We need the last gear of a small, greased reducer that turns a scrubbing disc at 70 rpm, both ways, with 1.9 N m running and 2.6 N m at stall. It is driven by a steel pinion: module 0.8, 12 teeth, 20 degrees, profile shift +0.3, axis 27.2 mm away.

Heights are from the step on the shaft where your gear sits. The shaft is 10 mm with two flats 8.4 mm apart, and a retaining clip lies at 8.7 mm. The pinion's teeth run from −0.5 to 7.7 mm. From 7.7 mm up, another wheel reaches to within 11.5 mm of your axis. A bearing housing ends at −0.5 mm. The case wall begins at R 23.9, and a post inside it comes in to R 23.3 beside your teeth. Build rate: 200,000 gears a year.

The centre distance gives the tooth count: 2 x 27.2 / 0.8 − 12 = 56. It is the standard distance, so the pinion's +0.3 shift has to be met by −0.3 here. The outside diameter is then 45.9 mm, which clears the post by 0.3 mm and the case wall by 0.9.

At stall the teeth carry 2.6 / 0.0224 = 116 N over a 7 mm face. I mould the gear in PA6-GF30, which is stiff enough for that and runs quietly on steel. The whole tooth form lies in one mould half, fed at the hub. Both faces are cored to a 2.8 mm web, so that the thick sections shrink evenly.

The hub is longer than the teeth, 8.5 mm, because the flats are highly loaded. Their edges see about 62 MPa at stall; a 7 mm hub would see 76. It leaves 0.2 mm to the clip and stays clear of the wheel above.

The model, in build123d:

```python
"""Output gear."""

import math
from build123d import *

DRAFT = 0.6
SPUR_M = 0.8
GEAR_N = 56
SPUR_SHIFT = 0.3
BACKLASH = 0.1
GEAR_B = 7
GEAR_HUB_L = 8.5
GEAR_D = SPUR_M * (GEAR_N + 2 - 2 * SPUR_SHIFT)
PLAY = 0.1
SHAFT_D = 10
GEAR_AF = 8.4
UP = (Align.CENTER, Align.CENTER, Align.MIN)
CUT = Mode.SUBTRACT
ORIGIN = [(0, 0)]


def level(z):
    return Plane.XY.offset(z)


def lean(height, draft=DRAFT):
    return abs(height) * math.tan(math.radians(draft))


def peg(points, root, tip, d, draft=DRAFT, mode=Mode.ADD, plane=Plane.XY):
    """Round bosses or cored holes from root to tip: d across at the tip, wider at the root by the draft."""
    radii = (d / 2 + lean(tip - root, draft), d / 2)[:: 1 if tip > root else -1]
    with Locations(*[plane.location * Pos(x, y, min(root, tip)) for x, y in points]):
        if draft:
            Cone(*radii, abs(tip - root), align=UP, mode=mode)
        else:
            Cylinder(d / 2, abs(tip - root), align=UP, mode=mode)


def section(*points):
    """A half section in (r, z), to be revolved about z."""
    with BuildSketch(Plane.XZ) as profile:
        with BuildLine():
            Polyline(*points, close=True)
        make_face()
    return profile.sketch


def ring_section(inner, outer, root, tip):
    """The section of a round wall that lies between inner and outer at its tip, drafted on both sides."""
    more = lean(tip - root)
    return section((inner - more, root), (outer + more, root), (outer, tip), (inner, tip))


def flatted(d, across, z, flats=2):
    """A round section with two or four flats."""
    with BuildSketch(level(z)) as outline:
        Circle(d / 2)
        Rectangle(across if flats == 4 else 2 * d, across, mode=Mode.INTERSECT)
    return outline.sketch


def teeth(module, count, z, turn=0, shift=0):
    """A 20 degree involute wheel with a tooth on +x and rounded roots; each flank is one arc."""
    pitch = module * count / 2
    base, tip, root = pitch * math.cos(math.radians(20)), pitch + (1 + shift) * module, pitch - (1.25 - shift) * module
    thickness = (math.pi / 2 + 2 * shift * math.tan(math.radians(20))) * module - BACKLASH
    foot = max(base, root + 0.25 * module)
    involute = lambda r: math.tan(a := math.acos(base / r)) - a
    half = lambda r: math.degrees(thickness / (2 * pitch) + involute(pitch) - involute(r))
    at = lambda r, angle: Vector(r, 0).rotate(Axis.Z, angle + turn)
    step, radii = 360 / count, (foot, pitch + shift * module, tip)
    tooth = ([(r, -half(r)) for r in radii], [(tip, -half(tip)), (tip, 0), (tip, half(tip))],
             [(r, half(r)) for r in radii[::-1]], [(foot, half(foot)), (root, step / 2), (foot, step - half(foot))])
    with BuildSketch(level(z)) as outline:
        add(Face(Wire([Edge.make_three_point_arc(*[at(r, a + k * step) for r, a in arc]) for k in range(count) for arc in tooth])))
    return outline.sketch


def web_pockets(inner, outer, width, web):
    """Cores both faces of a wheel down to its web."""
    revolve(ring_section(inner, outer, -0.01, (width - web) / 2), mode=CUT)
    revolve(ring_section(inner, outer, width + 0.01, (width + web) / 2), mode=CUT)


with BuildPart() as gear:
    extrude(teeth(SPUR_M, GEAR_N, 0, 180 / GEAR_N, -SPUR_SHIFT), GEAR_B)
    web_pockets(7.4, GEAR_D / 2 - 4, GEAR_B, 2.8)
    peg(ORIGIN, GEAR_B, GEAR_HUB_L, 14.6)
    extrude(flatted(SHAFT_D + PLAY, GEAR_AF + PLAY, 0), GEAR_HUB_L, mode=CUT)

result = gear.part
```
